Needed: 10,000 a year of the rear end of a servo motor, which carries a bearing, an encoder and two connectors. Datum: joint with the housing, z rearward, shaft axis.
- Housing bore 49, sealed; 2 mm dowel at radius 26.8, 250°.
- Four M3 screws on a 55 circle at 30° and every 90°, tips at z 7.3.
- Bearing 10 x 26 x 8 from z -2, free to slide, not to creep round; 74 N radial. A wave spring, 2.5 high when free, presses it forward with about 40 N.
- Encoder 36 across, z 14 to 39; its holder screws down at x ±21.1, z 13.7.
- Two connector bases 25.6 square on the top face (y 27.5), at x ±14, z 17: seats 20 across, M3 screws 19.8 apart, sealed inside the screws.
- Leads come through at radius 18, round 35° and 130°.
- Cover joint at z 30, four M3 screws at x ±22.2, y ±14.5; the cover's two locating pegs, 2.4 across, at x ±14, y 24.6, reach in to z 28.2.
- One earth screw.

Bearing hub, encoder room and connector pad in one piece call for a die casting, here A380. Cavity and core part along the shaft; a slide forms the top pad without draft, with its two lead openings. The other sides taper 1° toward the rear.

A bulkhead carries the hub, and two curved windows let the leads through. The bearing's seat is turned to z 7.5, which leaves 1.5 mm for the spring, so a 2.5 mm spring is squeezed by about 1 mm. A groove in the seat takes a 1 mm O-ring that lets the outer ring slide but grips it against creeping.

Ribs and bosses grow from the walls wherever a screw lands. Under the connectors they keep the M3 holes blind, which matters because these holes lie outside the seals. The earth screw has its own boss beside the hub. The joints, pad, bearing seat and connector seats are machined; apart from its threads the hollow stays as cast.

The model, in FreeCAD:

```python
"""Rear shield."""

import FreeCAD as App
import Part
from FreeCAD import Vector
import math

SQUARE = 55
CORNER_R = 5
HOUSING_END = 101
SHIELD_END = 131
TIE_CIRCLE = 55
TIE_ANGLE = 30
M3 = 3
M3_CORE = 2.5
TAP_RUN_OUT = 0.8
TIE_TAP = 8.2
DOWEL_D = 2
DOWEL_AT = 26.8
DOWEL_ANGLE = 250
DOWEL_DEEP = 4.5
LEAD_IN = 0.4
STOCK = 0.5
DRAFT_OUT = 1
DRAFT_IN = 3
STATOR_D = 49
SPIGOT_L, SPIGOT_PLAY, SPIGOT_INSIDE = 5.5, 0.08, 21.2
CORD_DEEP = 1.2
CORD_GROOVE_W = 2
CORD_GROOVE_AT = 1.5
REAR_BEARING, REAR_BEARING_AT = (10, 26, 8, 15.1), 99  # 6000
CREEP_DEEP = 0.8
CREEP_GROOVE_W = 1.5
CREEP_GROOVE_AT = 1
WAVE_ROOM = 1.5
SWITCH_ANGLE = 130
SHIELD_L = SHIELD_END - HOUSING_END
ROOM_HALF, ROOM_TOP, ROOM_DRAFT, BULKHEAD_T, RIB_R, RIB_DRAFT = 24.6, 22.4, 2, 3, 2.7, 1.5
REAR_HUB_R, REAR_HUB_END, REAR_HUB_BORE, BOSS_R = 15.3, 111, 19, 3.2
WINDOW_AT, WINDOW_W, WINDOW_ARC, WINDOW_ANGLES = 18.3, 4.2, 28, (35, SWITCH_ANGLE)
EARTH_PLACE = (0, -19.5)
EARTH_TAP = 6
COVER_SCREW = (22.2, 14.5)
COVER_TAP = 9.4
COVER_PEG = (14, 24.6)
COVER_PEG_HOLE = 2.6
COVER_PEG_DEEP = 2.3
ENCODER_AT = 115
SPRING_T = 0.3
SPRING_EARS = 21.1
EAR_TAP = 5.6
SPRING_AT = ENCODER_AT - SPRING_T
SWIVEL_AT = 118
SWIVEL_APART = 28
BASE_HOLES = 19.8
BASE_TAP = 5.8
BASE_RIB_R = 2.4
PAD_SEAT, PAD_SEAT_DEEP, LEAD_HOLE = 20, 1.2, 14
UP = Vector(0, 0, 1)
DOWN = Vector(0, 0, -1)
INWARD = Vector(0, -1, 0)  # from the connector pad


def polar(r, angle):
    return r * math.cos(math.radians(angle)), r * math.sin(math.radians(angle))


def slope(length, angle):
    return length * math.tan(math.radians(angle))


TIE_PLACES = [polar(TIE_CIRCLE / 2, TIE_ANGLE + 90 * k) for k in range(4)]
DOWEL_PLACE = polar(DOWEL_AT, DOWEL_ANGLE)
COVER_PLACES = [(i * COVER_SCREW[0], j * COVER_SCREW[1]) for i in (1, -1) for j in (1, -1)]
PEG_PLACES = [(i * COVER_PEG[0], COVER_PEG[1]) for i in (1, -1)]
EAR_PLACES = [(i * SPRING_EARS, 0) for i in (1, -1)]
BASE_PLACES = [(i * BASE_HOLES / 2, j * BASE_HOLES / 2) for i in (1, -1) for j in (1, -1)]
PADS = [Vector(i * SWIVEL_APART / 2, SQUARE / 2, SWIVEL_AT - HOUSING_END) for i in (1, -1)]


def half_section(*points):
    """A closed outline of (radius, z) points, to revolve about z."""
    corners = [Vector(r, 0, z) for r, z in points]
    return Part.Face(Part.makePolygon(corners + corners[:1]))


def tapered_core(d, z, depth, draft=DRAFT_IN):
    """A core pin that is d across at z and narrows over depth (negative: toward -z)."""
    length = abs(depth)
    return Part.makeCone(d / 2, d / 2 - slope(length, draft), length, Vector(0, 0, z), UP if depth > 0 else DOWN)


def root(shape, z, d):
    """The circle about z at that height whose size is nearest to d."""
    circles = [e for e in shape.Edges if isinstance(e.Curve, Part.Circle) and (e.Curve.Center - Vector(0, 0, z)).Length < 1e-3]
    return min(circles, key=lambda e: abs(2 * e.Curve.Radius - d))


def spigot_profile(bore, face, way, length=SPIGOT_L):
    """A spigot's outside from its root at face, with O-ring groove and lead-in."""
    r, floor = (bore - SPIGOT_PLAY) / 2, bore / 2 - CORD_DEEP
    steps = [(r, 0), (r, CORD_GROOVE_AT), (floor, CORD_GROOVE_AT), (floor, CORD_GROOVE_AT + CORD_GROOVE_W), (r, CORD_GROOVE_AT + CORD_GROOVE_W),
             (r, length - LEAD_IN), (r - LEAD_IN, length)]
    return [(radius, face + way * z) for radius, z in steps]


def rounded_outline(corners, z, inset=0):
    """A wire at z through counterclockwise (x, y, corner radius) points, moved inward by inset."""
    points = [Vector(x, y, z) for x, y, _ in corners]
    bends = []
    for k, (_, _, r) in enumerate(corners):
        before = (points[k] - points[k - 1]).normalize()
        after = (points[(k + 1) % len(points)] - points[k]).normalize()
        turn, share = before.cross(after).z, 1 + before.dot(after)
        corner = points[k] + (UP.cross(before) + UP.cross(after)) * (inset / share)
        if r:
            side = 1 if turn > 0 else -1
            radius = r - side * inset
            run = radius * abs(turn) / share
            start, end = corner - before * run, corner + after * run
            centre = start + UP.cross(before) * (side * radius)
            middle = centre + (corner - centre).normalize() * radius
            bends.append((start, middle, end))
        else:
            bends.append((corner,))
    edges = []
    for k, bend in enumerate(bends):
        edges.append(Part.makeLine(bends[k - 1][-1], bend[0]))
        if len(bend) == 3:
            edges.append(Part.Arc(*bend).toShape())
    return Part.Wire(edges)


def slot_outline(place, wall, r, z):
    """A wire at z round a slot between two arc centres."""
    p, q = Vector(*place, z), Vector(*wall, z)
    along = (q - p).normalize() * r
    across = UP.cross(along)
    return Part.Wire([
        Part.makeLine(p - across, q - across),
        Part.Arc(q - across, q + along, q + across).toShape(),
        Part.makeLine(q + across, p + across),
        Part.Arc(p + across, p - along, p - across).toShape()])


def tapped_hole(place, way, deep):
    """An M3 thread with the run-out of its core hole."""
    thread = Part.makeCylinder(M3 / 2, deep, place, way)
    return thread.fuse(Part.makeCylinder(M3_CORE / 2, deep + TAP_RUN_OUT, place, way))


REAR_HUB_FROM, REAR_HUB_TO = REAR_BEARING_AT - HOUSING_END, REAR_HUB_END - HOUSING_END
REAR_SEAT_END = REAR_HUB_FROM + REAR_BEARING[2] + WAVE_ROOM
REAR_BORE_PROFILE = [
    (REAR_BEARING[1] / 2 + LEAD_IN, REAR_HUB_FROM), (REAR_BEARING[1] / 2, REAR_HUB_FROM + LEAD_IN), (REAR_BEARING[1] / 2, REAR_SEAT_END)]
EAR_SEAT = SPRING_AT - HOUSING_END


def room_outline(rib, z, inset=0):
    """Mouth of the encoder's room, round the ribs that take the cover screws; the upper ribs run on under the outer connector screws."""
    tip, y, corner = COVER_SCREW[0] - rib, COVER_SCREW[1], (SWIVEL_APART + BASE_HOLES) / 2 - BASE_RIB_R
    side = [(ROOM_HALF, -ROOM_HALF, 2.5), (ROOM_HALF, -y - rib, 2), (tip, -y - rib, rib - 0.2), (tip, rib - y, rib - 0.2), (ROOM_HALF, rib - y, 2),
            (ROOM_HALF, y - rib, 2), (tip, y - rib, rib - 0.2), (tip, y + 1.5, 2.5), (corner, y + 4, 2), (corner, ROOM_TOP, 2)]
    return rounded_outline(side + [(-x, y, r) for x, y, r in side[::-1]], z, inset)


def encoder_room():
    """The hollow behind the bulkhead, round the bearing hub and the bosses."""
    back = SHIELD_L + STOCK
    bosses = [(EAR_PLACES[0], (ROOM_HALF, 0), EAR_SEAT), (EAR_PLACES[1], (-ROOM_HALF, 0), EAR_SEAT), ((0, -REAR_HUB_R), (0, -ROOM_HALF), REAR_HUB_TO),
              (TIE_PLACES[3], (TIE_PLACES[3][0], -SQUARE / 2), TIE_TAP + 3), (DOWEL_PLACE, (DOWEL_PLACE[0], -SQUARE / 2), DOWEL_DEEP + 3)]
    inner_screws = [(i * (SWIVEL_APART - BASE_HOLES) / 2, SQUARE / 2 - BASE_TAP + 0.3, BULKHEAD_T) for i in (1, -1)]
    room = Part.makeLoft([room_outline(RIB_R, back), room_outline(RIB_R, BULKHEAD_T, slope(back - BULKHEAD_T, ROOM_DRAFT))], True, True)
    room = room.cut(tapered_core(2 * (REAR_HUB_R + slope(REAR_HUB_TO - BULKHEAD_T, DRAFT_IN)), BULKHEAD_T, REAR_HUB_TO - BULKHEAD_T))
    for place, wall, top in bosses:
        foot = slot_outline(place, wall, BOSS_R + slope(top - BULKHEAD_T, DRAFT_IN), BULKHEAD_T)
        room = room.cut(Part.makeLoft([foot, slot_outline(place, wall, BOSS_R, top)], True, True))
    for place in inner_screws:
        room = room.cut(Part.makeCone(BASE_RIB_R + slope(back - BULKHEAD_T, RIB_DRAFT), BASE_RIB_R, back - BULKHEAD_T, Vector(*place)))
    room = room.cut(Part.makeCone(RIB_R + slope(TIE_TAP - 1, DRAFT_IN), RIB_R, TIE_TAP - 1, Vector(*TIE_PLACES[1], BULKHEAD_T)))
    return room.removeSplitter()


def window(width, angle, z):
    """An arc between bearing hub and spigot, with its middle at angle."""
    first, last = angle - WINDOW_ARC / 2, angle + WINDOW_ARC / 2
    inner, outer = WINDOW_AT - width / 2, WINDOW_AT + width / 2

    def at(r, a):
        return Vector(*polar(r, a), z)

    first_tip = at(WINDOW_AT, first) + Vector(*polar(width / 2, first - 90), 0)
    last_tip = at(WINDOW_AT, last) + Vector(*polar(width / 2, last + 90), 0)
    return Part.Wire([
        Part.Arc(at(outer, first), at(outer, angle), at(outer, last)).toShape(),
        Part.Arc(at(outer, last), last_tip, at(inner, last)).toShape(),
        Part.Arc(at(inner, last), at(inner, angle), at(inner, first)).toShape(),
        Part.Arc(at(inner, first), first_tip, at(outer, first)).toShape()])


def lead_holes():
    """The two openings from the connector pad into the encoder's room."""
    return [Part.makeCone(LEAD_HOLE / 2, LEAD_HOLE / 2 - slope(8, DRAFT_IN), 8, pad - INWARD * STOCK, INWARD) for pad in PADS]


def rear_shield_casting():
    front, back, half = -STOCK, SHIELD_L + STOCK, SQUARE / 2
    outline = [(half, -half, CORNER_R), (half, half + 2, 0), (-half, half + 2, 0), (-half, -half, CORNER_R)]
    casting = Part.makeLoft([rounded_outline(outline, front), rounded_outline(outline, back, slope(back - front, DRAFT_OUT))], True, True)
    # the pad is formed by a slide, without draft
    casting = casting.cut(Part.makeBox(2 * SQUARE, SQUARE, 2 * SQUARE, Vector(-SQUARE, half + STOCK, -SQUARE)))
    spigot = tapered_core(STATOR_D + 3 * STOCK, front, -SPIGOT_L)
    spigot = spigot.cut(tapered_core(2 * (SPIGOT_INSIDE + slope(SPIGOT_L, DRAFT_IN)), front - SPIGOT_L, SPIGOT_L))
    hub = tapered_core(2 * REAR_HUB_R, front, REAR_HUB_FROM - front)
    casting = casting.fuse(spigot).fuse(hub).removeSplitter()
    casting = casting.makeFillet(STOCK, [root(casting, front, d) for d in (STATOR_D + 3 * STOCK, 2 * SPIGOT_INSIDE, 2 * REAR_HUB_R)])
    casting = casting.cut(encoder_room())
    casting = casting.cut(tapered_core(REAR_BEARING[1] - STOCK, REAR_HUB_FROM, REAR_SEAT_END - STOCK - REAR_HUB_FROM))
    casting = casting.makeFillet(STOCK, [root(casting, REAR_SEAT_END - STOCK, REAR_BEARING[1])])
    casting = casting.cut(tapered_core(REAR_HUB_BORE, REAR_HUB_TO, -5))
    for angle in WINDOW_ANGLES:  # for the phase and the sensor leads
        narrow = WINDOW_W - 2 * slope(BULKHEAD_T - front, DRAFT_IN)
        casting = casting.cut(Part.makeLoft([window(WINDOW_W, angle, BULKHEAD_T), window(narrow, angle, front)], True, True))
    for hole in lead_holes():
        casting = casting.cut(hole)
    return casting.removeSplitter()


shield = rear_shield_casting()
outside = half_section((SQUARE, 0), *spigot_profile(STATOR_D, 0, -1), (0, -SPIGOT_L), (0, -10), (SQUARE, -10))
shield = shield.cut(outside.revolve(Vector(0, 0, 0), UP, 360))
bore = half_section((0, REAR_HUB_FROM), *REAR_BORE_PROFILE, (0, REAR_SEAT_END))
shield = shield.cut(bore.revolve(Vector(0, 0, 0), UP, 360))
shield = shield.cut(Part.makeCylinder(REAR_BEARING[1] / 2 + CREEP_DEEP, CREEP_GROOVE_W, Vector(0, 0, CREEP_GROOVE_AT)))
shield = shield.common(Part.makeBox(2 * SQUARE, 1.5 * SQUARE, SHIELD_L + 10, Vector(-SQUARE, -SQUARE, -10)))

holes = []
for pad in PADS:
    holes.append(Part.makeCylinder(PAD_SEAT / 2, PAD_SEAT_DEEP, pad, INWARD))
    for x, z in BASE_PLACES:  # blind, since they lie outside the O-rings
        holes.append(tapped_hole(pad + Vector(x, 0, z), INWARD, BASE_TAP))
for x, y in TIE_PLACES:
    holes.append(tapped_hole(Vector(x, y, 0), UP, TIE_TAP))
holes.append(Part.makeCylinder(DOWEL_D / 2, DOWEL_DEEP, Vector(*DOWEL_PLACE, 0)))
for places, z, deep in ((COVER_PLACES, SHIELD_L, COVER_TAP), (EAR_PLACES, EAR_SEAT, EAR_TAP), ([EARTH_PLACE], REAR_HUB_TO, EARTH_TAP)):
    for x, y in places:
        holes.append(tapped_hole(Vector(x, y, z), DOWN, deep))
for x, y in PEG_PLACES:
    holes.append(Part.makeCylinder(COVER_PEG_HOLE / 2, COVER_PEG_DEEP, Vector(x, y, SHIELD_L), DOWN))
for hole in holes:
    shield = shield.cut(hole)

result = shield.removeSplitter()
Part.show(result)
```
